A hook screws into this part, and the part turns in the wrist by hand, with up to 2 N m of drag. Zero is the wrist disc's front face; plus is toward the hook.

The aluminium disc has a 16 mm bore from 0 to −6 and a 25.4 mm recess from −6 to −10. Behind it, two rail tabs fill −10 to −12.5 and leave a 20.4 mm hole. A rubber washer, 21 × 24.4 × 2.5 mm, goes between your part and the tabs and wants squeezing by a fifth. A nylon-tipped screw presses on your part radially at −4.

The hook's stud is 1/2-20 UNF and 15.5 mm long, under a 14.6 mm shoulder that must stand 2 mm clear of the disc. It is tightened to 5 N m, so the part needs holding from behind with a 4 mm bar. Behind the tabs, the rails run back 16.35 mm above and below the axis. Four screw heads, 5 mm across, stand on the tabs to −14.05, each 12 mm to the side of the axis and 9.3 mm above or below it. The rest is free space to −40.

Worst load: 3 kg, 110 mm out. 100 a year.

Hooks are changed often, so the thread has to last: steel C45, turned and tapped right through, then blackened.

A 25 mm flange, from −6 to −8, keeps the swivel in the disc. It leaves 2 mm for the 2.5 mm washer, which is the fifth of squeeze asked for. The nose is a plain 15.94 mm cylinder, so it turns freely in the bore and gives the drag screw a smooth track. It tapers to 14.5 mm and ends at +2, where the hook's shoulder lands clear of the disc.

The wall round the thread is 1.6 mm in the nose and thinnest at the taper's end, 0.9 mm. Even there, 29.4 N at 108 mm gives only 3,180 N mm / 123 mm³ = 26 MPa.

The 20 mm tail passes between the tabs to −17. A slot across its end, 4.2 mm wide and 3.3 mm deep, takes the bar. The slot's floor lies 1.2 mm behind the tabs, so the bar clears them. The screw heads reach 0.35 mm past that floor, so the slot is first turned crosswise, midway between the rails: there the bar passes the heads with 4.8 mm to spare above and below.

The model, in CadQuery:

```python
"""Wrist swivel."""

import cadquery as cq

WRIST_T = 10
SWIVEL_NOSE, SWIVEL_FLANGE, SWIVEL_TAIL, SWIVEL_END, FLANGE_SEAT, WASHER_ROOM = 16, 25, 20, -17, -6, 2
TOMMY_W, TOMMY_FLOOR = 4.2, -13.7  # a 4 bar, laid between the rails, holds the swivel while the hook is screwed to 5 Nm
STUD_D = 12.7
HOOK_SHOULDER = 2

SWIVEL = [
    (STUD_D / 2, SWIVEL_END),
    (SWIVEL_TAIL / 2 - 0.5, SWIVEL_END),
    (SWIVEL_TAIL / 2, SWIVEL_END + 0.5),
    (SWIVEL_TAIL / 2, WASHER_ROOM - WRIST_T),
    (SWIVEL_FLANGE / 2 - 0.2, WASHER_ROOM - WRIST_T),
    (SWIVEL_FLANGE / 2, WASHER_ROOM - WRIST_T + 0.2),
    (SWIVEL_FLANGE / 2, FLANGE_SEAT - 0.2),
    (SWIVEL_FLANGE / 2 - 0.2, FLANGE_SEAT),
    ((SWIVEL_NOSE - 0.06) / 2, FLANGE_SEAT),
    ((SWIVEL_NOSE - 0.06) / 2, 0.2),
    ((STUD_D + 1.8) / 2, HOOK_SHOULDER),
    (STUD_D / 2, HOOK_SHOULDER),
]

tommy_slot = (
    cq.Workplane("XY", origin=(0, 0, SWIVEL_END))
    .rect(SWIVEL_FLANGE, TOMMY_W)
    .extrude(TOMMY_FLOOR - SWIVEL_END)
)

result = (
    cq.Workplane("XZ")
    .polyline(SWIVEL)
    .close()
    .revolve(360, (0, 0), (0, 1))
    .cut(tommy_slot)
)
```
